Design the fixed axle on which a crusher's swinging crushing face hangs. Measured from the machine's centre plane, it lies in 80 mm bores from 705 to 805 mm on each side, and covers close those bores at 805 mm. The face hangs on two bushes of 80 mm bore that reach from 624 to 704 mm on each side. Tramp iron loads it in shocks of up to 125 kN, which may all fall on one bush. For service it has to come out sideways through one wall, after months in dust. 300 a year.

Bending decides the steel. With 125 kN at the middle of one bush, 41 mm from the bore's edge, the moment is 5.1 kN m. A 79.7 mm round bar then sees 5.1 x 10⁶ / 49,700 = 103 MPa, which C45 carries with room for shocks.

The diameter leaves 0.3 mm of play in the 80 mm bores, so that a bar this long slides through both walls. It is 1609.6 mm long, 0.4 mm less than the space between the covers, and needs no other fixing lengthways.

It weighs 63 kg and will be stiff with dust when it has to come out. Each end therefore has an M20 thread 40 mm deep for a puller or an eye bolt. The ends taper by 4 mm in radius over 8 mm, to find the far bore. Turning from bar gives all of this.

The model, in FreeCAD:

```python
"""Apron axle."""

import FreeCAD as App
import Part
from FreeCAD import Vector

WALL = 20
WALL_IN = 740
WALL_OUT = WALL_IN + WALL
END_PLAY = 0.4
LEAD_IN, PULLER, PULLER_TAP = (4, 8), 20, 40  # at each end of the axle
PITCH = {5: 0.8, 12: 1.75, 16: 2, 20: 2.5, 24: 3, 36: 4, 48: 5}
COVER_BLOCK = 45
AXLE_D = 80
AXLE_PLAY = 0.3
AXLE_L = 2 * (WALL_OUT + COVER_BLOCK) - END_PLAY


def tap_drill_depth(d, depth):
    return depth + 3 * PITCH[d]


def tapped_hole(d, depth):
    """The room of a blind thread under z = 0, with the rest of its drilled hole."""
    core, floor = (d - PITCH[d]) / 2, tap_drill_depth(d, depth)
    thread = Part.makeCylinder(d / 2, depth, Vector(0, 0, -depth))
    drilled = Part.makeCylinder(core, floor - depth, Vector(0, 0, -floor))
    return thread.fuse(drilled)


def with_puller_threads(bar, length):
    """A bar from wall to wall takes an eye bolt or a puller in each end."""
    tap = tapped_hole(PULLER, PULLER_TAP)
    ends = [
        App.Placement(Vector(0, 0, -length / 2), App.Rotation(Vector(1, 0, 0), 180)),
        App.Placement(Vector(0, 0, length / 2), App.Rotation()),
    ]
    return bar.cut([tap.transformed(place.toMatrix()) for place in ends])


r, end, (lead, run) = (AXLE_D - AXLE_PLAY) / 2, AXLE_L / 2, LEAD_IN

axle = Part.makeCylinder(r, AXLE_L - 2 * run, Vector(0, 0, run - end)).multiFuse([
    Part.makeCone(r - lead, r, run, Vector(0, 0, -end)),
    Part.makeCone(r, r - lead, run, Vector(0, 0, end - run)),
]).removeSplitter()

result = with_puller_threads(axle, AXLE_L)
Part.show(result)
```
